One million a year of the part that takes a solar panel's 17.4 A from its ribbon to its outgoing cable, inside a potted plastic box. It also spreads half of a diode's 7 W.

Datum: the box's centre, x towards the cable. The ribbon, 8 mm wide, comes up at x = 3.2 mm and is folded flat to x = 12.2 mm for soldering by iron. The diode's terminal, 12 mm wide, lies on top from x = 4 to 14 mm at y = 13 or -13 mm. Two 2 mm pegs stand at x = 32, y = ±13 mm.

The cable arrives along the x axis with 4 mm² of strands, 2.6 mm in diameter; its jacket ends at x = 50 mm. Tools reach the joint from below through an 8 mm square window centred on x = 47 mm. Inside walls are at y = ±20.9 mm. Keep 2 mm from the live part beyond x = 0.

A separate cable lug would add a part and a joint, so the plate wraps the strands itself. It is stamped from 1 mm copper: pierced, notched, its wing bent up, and tinned.

The wing is 6 mm long and ends at x = 50 mm, over the window. Curled round the strands, it leaves an opening of 2.6 x 1.6 mm, or 3.6 mm², so 4 mm² of copper is squeezed tight before the weld. To free the wing, the corner beside it is cut away from x = 42.5 mm, 1.5 mm behind the curl.

The rest is a heat spreader, 39 mm wide, starting at x = 1.5 mm. The ribbon's solder tab is 10 mm wide and stands in a notch on a 5 mm neck, which holds the iron's heat. That neck is the narrowest section: 17.4 / 5 = 3.5 A/mm². The peg holes are 2.5 mm.

The part in CadQuery (millimetres):

```python
"""Cable plate. The cable's strands lie on the plate itself; the wing is crimped round them and welded, on an anvil that comes through the box's floor."""

import cadquery as cq

RIB_Y = 13
PLATE_T, PLATE_GAP, PLATE_END, PLATE_W, PLATE_R = 1, 3, 50, 39, 0.5  # both plates spread the diode's 7 W
TAB_X, TAB_END, TAB_W, NECK_W, NOTCH_X, NOTCH_W = 6.5, 12.5, 10, 5, 17.5, 13  # solder tab, on a neck that keeps the iron's heat in it
PEG_X = 32
PEG_HOLE = 2.5
STRANDS_D = 2.6
CRIMP_L, CRIMP_H, RELIEF = 6, 1.6, 1.5  # wing that is curled round the strands


def plate_corners():
    """From one corner at the gap round the solder tab and the far end. A cable plate has a corner cut away beside its wing."""
    half = [(PLATE_GAP / 2, PLATE_W / 2), (PLATE_GAP / 2, NOTCH_W / 2), (NOTCH_X, NOTCH_W / 2), (NOTCH_X, NECK_W / 2),
            (TAB_END, NECK_W / 2), (TAB_END, TAB_W / 2), (TAB_X, TAB_W / 2)]
    relief = PLATE_END - CRIMP_L - RELIEF
    end = [(PLATE_END, 0), (relief, 0), (relief, PLATE_W / 2)]
    return [*half, *[(x, -y) for x, y in reversed(half)], (PLATE_END, -PLATE_W / 2), *end]


wing_corner = cq.Vector(PLATE_END, 0, PLATE_T / 2)

plate = (
    cq.Workplane("XY")
    .polyline(plate_corners()).close()
    .extrude(PLATE_T)
    .edges("|Z").filter(lambda e: (e.Center() - wing_corner).Length > PLATE_R)
    .fillet(PLATE_R)
    .pushPoints([(PEG_X, -RIB_Y), (PEG_X, RIB_Y)])
    .circle(PEG_HOLE / 2)
    .cutBlind(PLATE_T)
)

wing = (
    cq.Workplane("YZ", origin=(PLATE_END, 0, PLATE_T + CRIMP_H / 2))
    .slot2D(STRANDS_D + 2 * PLATE_T, CRIMP_H + 2 * PLATE_T)
    .slot2D(STRANDS_D, CRIMP_H)
    .extrude(-CRIMP_L)
)

result = plate.union(wing)
```
